This part joins two wishbones to the steered kingpin of a robot's wheel. Six per robot, 360 a year, in rain and grit.

Datum: the vertical kingpin axis at axle height; y points out to the wheel.

The wishbone pivots run fore and aft at y -43.9, at heights -38.6 and +82.4. Their forks are 32.4 mm wide inside. The pins run in flanged bushes, 12 mm outside, with 1 mm flanges.

The kingpin turns in two taper bearings 25 × 47 × 15, at heights 40 to 55 and 69 to 84, with the backs of their cups facing each other. A seal 47 across and 6 high starts at 33. An encoder cap plugs a 47 mm bore from 94 down.

The wheel's inner face stays 36 from the axis. Axle end and nut sweep a radius of 31. At height 23 to 31 a steering lever points fore and aft, 24 wide one way and 31 the other, and swings 55 degrees each way.

Worst load: 2.6 kN upward at y 70, carried down by the lower pivot.

I mill it from a block of 6061-T6 in three set-ups: a barrel for the bearings and a spine that drops behind the axle to the lower pivot.

The barrel is 58 mm across, which leaves 7 mm to the wheel at any steering angle and a 5.5 mm wall round the bore. The 47 mm bore runs straight through, so one boring pass keeps both bearings, seal and encoder in line. Two circlip grooves between the bearings replace shoulders and back the cups.

The spine is 30 wide, so with two bush flanges it fills 32 of the fork's 32.4 mm. Its inner face stands 55 from the axis, clear of the axle nut, and the steering lever passes it at full lock.

The offset load puts 2.6 × 114 / 121 = 2.4 kN sideways on each pivot. At the top of the 19 mm thick spine that makes (2.4 kN × 72 + 2.6 kN × 21) / 1805 mm³ = 126 MPa, against a yield near 276.

The model, in CadQuery:

```python
"""Upright. Kingpin housing between the two wishbones"""

import math
import cadquery as cq

PRESS = 0.025
TYRE_D = 317.5
AXLE_Z = TYRE_D / 2
KINGPIN_Y = 304
PIVOT_Y, LOWER_PIVOT_Z, PIVOT_RISE = 145, 106, 121
ARM_L, ARM_SLOPE = 116, 7
BUSH_D = 12
ARM_DY, ARM_DZ = ARM_L * math.cos(math.radians(ARM_SLOPE)), ARM_L * math.sin(math.radians(ARM_SLOPE))
LUG_Y, LUG_Z, LUG_R, SPINE_W = PIVOT_Y + ARM_DY - KINGPIN_Y, LOWER_PIVOT_Z + ARM_DZ - AXLE_Z, 12, 30
SPINE_IN, SPINE_OUT = -55, -74
BARREL_R, BARREL_Z, BARREL_TOP, BARREL_BORE = 29, 33, 94, 47
TAPER_W, TAPER_Z, CLIP_T, CLIP_GROOVE = 15, (40, 69), 1.75, 49.5  # 32005 bearings and DIN 472 rings
END_VIEW = "YZ"  # y across, z up


def upright_side():
    """The upright seen along the pivots: the spine passes behind the axle's end."""
    foot, knee = LUG_Z - LUG_R, BARREL_Z - 4

    def outer_corner(e):
        c = e.Center()
        return c.y < SPINE_IN - 1 or c.z < LUG_Z + LUG_R + 1 or (c.z > BARREL_TOP - 1 and c.y < 0)

    return (
        cq.Workplane(END_VIEW)
        .polyline([(BARREL_R, BARREL_Z), (BARREL_R, BARREL_TOP), (LUG_Y - LUG_R + 2, BARREL_TOP), (SPINE_OUT, knee), (SPINE_OUT, LUG_Z + 14), (LUG_Y - 8, foot),
                   (LUG_Y + LUG_R, foot), (LUG_Y + LUG_R, LUG_Z + LUG_R), (SPINE_IN, LUG_Z + LUG_R + 4), (SPINE_IN, BARREL_Z)])
        .close()
        .extrude(BARREL_R, both=True)
        .edges("|X").filter(lambda e: abs(e.Center().y - SPINE_IN) < 0.1).fillet(8)
        .edges("|X").filter(outer_corner).fillet(9)
    )


def upright_plan():
    spine = cq.Workplane().center(0, SPINE_OUT / 2).rect(SPINE_W, -SPINE_OUT).extrude(BARREL_TOP, both=True)
    return (
        cq.Workplane()
        .circle(BARREL_R)
        .extrude(BARREL_TOP, both=True)
        .union(spine)
        .edges("|Z").filter(lambda e: -BARREL_R < e.Center().y < -10).fillet(8)
    )


CLIP_Z = (TAPER_Z[0] + TAPER_W, TAPER_Z[1] - CLIP_T)

beside_spine = (
    cq.Workplane(origin=(0, 0, BARREL_Z))
    .pushPoints([(-SPINE_W, 0), (SPINE_W, 0)])
    .rect(SPINE_W, 200)
    .extrude(-100)
)
pivots = (
    cq.Workplane(END_VIEW)
    .pushPoints([(LUG_Y, LUG_Z), (LUG_Y, LUG_Z + PIVOT_RISE)])
    .circle(BUSH_D / 2)
    .extrude(BARREL_R, both=True)
)

upright = (
    upright_side()
    .intersect(upright_plan())
    .cut(beside_spine)
    .faces(">Z").workplane(origin=(0, 0, BARREL_TOP))
    .cskHole(BARREL_BORE - PRESS, BARREL_BORE + 1, 90, depth=BARREL_TOP - BARREL_Z)
)
for z in CLIP_Z:
    upright = upright.cut(cq.Workplane(origin=(0, 0, z + CLIP_T / 2)).cylinder(CLIP_T + 0.1, CLIP_GROOVE / 2))

result = upright.cut(pivots)
```
